The core carries the pile of a paint roller and joins its two end caps. From one end face, the caps' flanges bear at 0 and 200 mm. Each cap has a PP pilot skirt of 47.75 mm diameter reaching 12 mm in, with a band of 48.5 mm over the first 2.5 mm that is to be welded in ultrasonically and keep paint out. The flanges are 56 mm across. A 12 mm thick pile fabric is wound on the outside and fused to it by heat, and the finished roller must stay under 80 mm across. In use the wall pushes with up to 50 N at mid-length, and the caps carry it on bearings 160 mm apart. 300,000 a year.

The caps are PP and have to weld to the core, so the core is PP too. One even section from end to end suits extrusion, with a saw cut square at 200 mm for the flanges to seat on.

The bore is 48 mm. That gives the skirts 0.25 mm of play to find their way in, and the bands 0.5 mm of interference to melt.

A 2 mm wall makes the outside 52 mm, and the roller 76 mm over its pile. Bending is no issue: 50 × 160 / 4 = 2,000 N mm over a section modulus of about 3,780 mm³ is 0.5 MPa. The wall is there to stay round while its outside is softened for the fabric. The flanges overlap the pile's backing by 2 mm all round, which covers the cut edge where peeling would start.

The model, in CadQuery:

```python
"""Core tube. z = 0 is at mid-length, so the end faces lie at z = -100 and 100."""

import cadquery as cq

SLEEVE_L = 200
CORE_D = 52
CORE_WALL = 2
outside = CORE_D
wall = CORE_WALL
length = SLEEVE_L
centred = True

result = (
    cq.Workplane("XY")
    .circle(outside / 2)
    .circle(outside / 2 - wall)
    .extrude(length / 2 if centred else length, both=centred)
)
```
